Design the end piece that lets a soil roller turn on a fixed steel axle 8 mm in diameter. The roller is a stainless tube 24 mm across, with a seat 21.4 mm in diameter and 13 mm deep in each end. The faces beside the roller are 7 mm beyond the tube's ends, and they must not rub on the steel tube. At worst one end carries 250 N. There is dust and soil, and nobody will grease it. A season's supply is four.

Ball bearings would need seals against the soil, and nobody greases a plain bronze bush here. I let the plug itself be the bearing and turn it from acetal, which runs dry on steel.

The bore is 8.2 mm and runs the full 18.5 mm of the plug. At 250 N the pressure is 250/(8 × 18.5) = 1.7 MPa, which is low.

The shank goes 12 mm into the 13 mm seat. At 21.48 mm it is 0.08 mm over the seat's size, so it presses in and needs no screw; its end is tapered over 1 mm to start straight. The head has the tube's 24 mm diameter, so no soil catches on a step. It is 6.5 mm thick and leaves 0.5 mm to the neighbouring face. Plastic therefore touches there before the tube can, and that face also keeps the plug from working out.

The model, in build123d:

```python
"""Roller plug."""

from build123d import *

SOIL_ROLLER_D = 24
PLUG_L = 12
PLUG_HEAD = 6.5
PLUG_SEAT = 21.4
PLUG_BORE = 8.2


def turned(*outline):
    """A body of revolution about z from (diameter, z) corners."""
    with BuildPart() as body:
        with BuildSketch(Plane.XZ):
            Polygon(*[(d / 2, z) for d, z in outline], align=None)
        revolve(axis=Axis.Z)
    return body.part


seat, bore = PLUG_SEAT + 0.08, PLUG_BORE

result = turned((bore, -PLUG_L), (seat - 1, -PLUG_L), (seat, 1 - PLUG_L), (seat, 0), (SOIL_ROLLER_D, 0), (SOIL_ROLLER_D, PLUG_HEAD), (bore, PLUG_HEAD))
```
